- The touch screen of a control cabinet hangs on an arm at the front wall, which is only 2 mm sheet. This piece, behind the wall, keeps it from flexing.
- Datum: the middle of the wall's width, at the piece's mid-height.
- Wall: flat, 722 mm between its side flanges, with 2 mm inside bend radii.
- Arm: 5 mm thick, in front of the wall, with four M5 threads at 163 and 253 mm to the left, 15 mm above and below the datum.
- Load: 7 kg of screen and arm, about 80 mm ahead of the wall, plus 50 N of finger pressure, anywhere from 430 mm above the datum to 160 mm below it.
- 150 a year.

The screen's weight puts about 5.5 N m into the wall, off to one side. A touch below the bar adds to it; one at the screen's top edge pushes the other way, with 50 N × 0.43 m = 21.5 N m. Strength is no problem; a wobbling screen is.

A flat bar of S235, 8 mm thick and 60 mm high, is welded behind the wall. For the same width it is (8 / 2)³ = 64 times as stiff in bending as the sheet, and about 60 times in twist, which is how the screen's lever loads it. With its ends held, 21.5 N m twists the bar by 0.2°, or about 1.4 mm at the screen's top edge; the arm and the sheet beside the bar's ends add their own give. At 700 mm it runs nearly from flange to flange, so the load reaches both corners of the cabinet, and 11 mm at each end keeps it clear of the bends.

Four 5.5 mm holes let M5 screws pass from inside through bar and wall into the arm. Bar, wall and arm make 15 mm, which suits a 16 mm screw. The outline is laser-cut and the holes are drilled in a jig.

CAD program (CadQuery, mm):

```python
"""Screen bar. Inside the front wall, it carries the screen's arm out to both corners."""

import cadquery as cq


def both(half, mid=0):
    return (mid - half, mid + half)


CLEAR = {4: 4.5, 5: 5.5, 6: 6.6, 8: 9, 10: 11, 12: 13.5, 20: 22}
SCREEN_X = -208
SCREEN_BAR = (700, 8, 60)
SCREEN_BAR_Z = -160
SCREEN_ARM_SCREWS = [(x, z) for x in both(45) for z in both(15, SCREEN_BAR_Z)]


length, t, height = SCREEN_BAR
result = (
    cq.Workplane("XZ")
    .rect(length, height)
    .pushPoints([(x + SCREEN_X, z - SCREEN_BAR_Z) for x, z in SCREEN_ARM_SCREWS])
    .circle(CLEAR[5] / 2)
    .extrude(-t)
)
```
